A robot's hollow column is 350 mm wide and 400 deep. This is the back half of its lowest 1,200 mm. Heights are from the base flange, sideways sizes from the centre.

- It meets a front half at mid-depth, and above it a tube with an 8 mm wall and 24 mm outer corners.
- Through the back must pass a gearbox on a 200 mm wide plate, 269 mm high, and a motor 296 mm high; both stand at the foot.
- Hands must reach a cable clamp at 800 to 820 mm and chain ends at 1,000 to 1,080.
- A 24 mm lock pin enters the back at 630 mm, 72 to one side.
- Cables leave through a 50 mm grommet hole in the opposite side wall, at 95 mm, 75 behind mid-depth.
- A back cover and a cable duct on that side wall take M6 screws.
- Load: 2.5 kN m bending at rest, and up to about 55 when the travel runs into its buffers; up to 21 kN m twist in a hard stop of the slew, together with about 46 of bending sideways.
- 60 a year.

Big openings are easy to cut in flat sheet and awkward in a closed column. So this half is 8 mm S235, laser-cut flat and folded into a channel 350 mm wide and 200 deep. Its 16 mm inside radius matches the tube above.

There are two windows, not one. Both are 220 mm wide with 30 mm corners. The lower, from 110 to 490 mm, passes the 200 mm plate and the motor. The upper, from 760 to 1,130, reaches clamp and chain ends. The 270 mm band between them ties the two edges together and carries the 25 mm lock pin hole.

A closed box would see 21 × 10⁶ / (2 × 342 × 392 × 8) = 10 MPa of shear in the slew's hard stop. In the travel's, two buffers of 25 kN stop 1.9 t, the motor's inertia included, at 26 m/s². The column and all it carries, about 1.0 t centred 2 m up, then bend the foot with 1.0 × 26 × 2 = 52 kN m, and the 2.5 come on top. Across a window the section modulus is 0.9 × 10⁶ mm³, which gives 55 / 0.9 = 61 MPa against a yield of 235. The slew's stop bends the column as well as twisting it. All that turns, 0.32 t m² with the motor's inertia, stops at 21 / 0.32 = 66 rad/s². The arm and its load overhang by 0.25 t m, about 2.8 m up when the carriage is at the top, and bend the foot sideways with 0.25 × 66 × 2.8 = 46 kN m. That way the section modulus is 1.3 × 10⁶ mm³, which gives 46 / 1.3 = 35 MPa along with the shear. The window corners see more in both stops, and that is to be tested.

Eight M6 threads round the windows hold the cover; four in the side wall hold the duct. Screw and pin holes are drilled after welding, so they line up.

The model, in CadQuery:

```python
"""Mast foot rear.

It stands on z = 0, the top of the base flange; y = 0 is the column's mid-depth, and +y is the back.
The heights in HARNESS_PORT, DUCT_SCREWS, WINDOW_Z, HATCH_SCREWS and LOCK_AT are from the underside
of the robot's track; taking off MAST_Z, 409.5, gives heights from the flange.
"""

import cadquery as cq

SIDES = (-1, 1)
GRIND = 0.5  # one cut of the grinder, off a plate or pad whose face seats

GUIDE_H = 48
PAD_T = 15 - GRIND
BEAM_H = 100
SADDLE_T = 20 - GRIND
SADDLE_Z = BEAM_H + PAD_T + GUIDE_H
DECK_Z = SADDLE_Z + SADDLE_T
BASE_T = 25 - GRIND
BASE_TOP = DECK_Z + BASE_T
SEAT_H = 88
RING_H = 56
RING_Z = BASE_TOP + SEAT_H
TURNTABLE_T = 30 - GRIND
TURNTABLE_Z = RING_Z + RING_H
FLANGE_T = 30 - GRIND
FLANGE_Z = TURNTABLE_Z + TURNTABLE_T
MAST_Z = FLANGE_Z + FLANGE_T
MAST_W = 350
MAST_D = 400
MAST_WALL = 8
MAST_R = 24
MAST_INSIDE = (MAST_W - 2 * MAST_WALL, MAST_D - 2 * MAST_WALL, MAST_R - MAST_WALL)
MAST_FOOT_H = 1200
TUBE_Z = MAST_Z + MAST_FOOT_H
PORT_D = 50
HARNESS_PORT = (75, 505)  # y and z in the side wall at -x
DUCT_W = 88
DUCT_LIP = 24
DUCT_SCREWS = [(HARNESS_PORT[0] + s * (DUCT_W + DUCT_LIP) / 2, z) for s in SIDES for z in (560, 1240, 1920)]
WINDOW_W, WINDOW_R, WINDOW_Z = 220, 30, ((520, 900), (1170, 1540))
HATCH_SCREWS = [(s * 127, z) for s in SIDES for z in (505, 855, 1205, 1555)]
SCREW_D = 6
LOCK_AT = (72, 1040)
LOCK_HOLE_D = 25


def mast_channel(width, depth, radius):
    """A block from mid-depth to the back, with its two back corners rounded."""
    return (
        cq.Workplane("XY")
        .box(width, depth, MAST_FOOT_H, centered=(True, False, False))
        .edges("|Z and >Y")
        .fillet(radius)
    )


def drill(wall, at, d):
    """The holes through a wall, from points whose heights are from the underside of the track."""
    return wall.pushPoints([(u, z - MAST_Z) for u, z in at]).circle(d / 2).extrude(MAST_WALL)


# Both planes lie on the outside of their wall and face into the channel
back = cq.Workplane("XZ", origin=(0, MAST_D / 2, 0))
side = cq.Workplane("YZ", origin=(-MAST_W / 2, 0, 0))

channel = mast_channel(MAST_W, MAST_D / 2, MAST_R).cut(
    mast_channel(MAST_INSIDE[0], MAST_INSIDE[1] / 2, MAST_INSIDE[2])
)

for low, high in WINDOW_Z:
    window = (
        back.pushPoints([(0, (low + high) / 2 - MAST_Z)])
        .rect(WINDOW_W, high - low)
        .extrude(MAST_WALL)
        .edges("|Y")
        .fillet(WINDOW_R)
    )
    channel = channel.cut(window)

channel = (
    channel.cut(drill(side, [HARNESS_PORT], PORT_D))
    .cut(drill(back, [LOCK_AT], LOCK_HOLE_D))
    .cut(drill(back, HATCH_SCREWS, SCREW_D))
    .cut(drill(side, [(y, z) for y, z in DUCT_SCREWS if z < TUBE_Z], SCREW_D))
)

result = channel
```
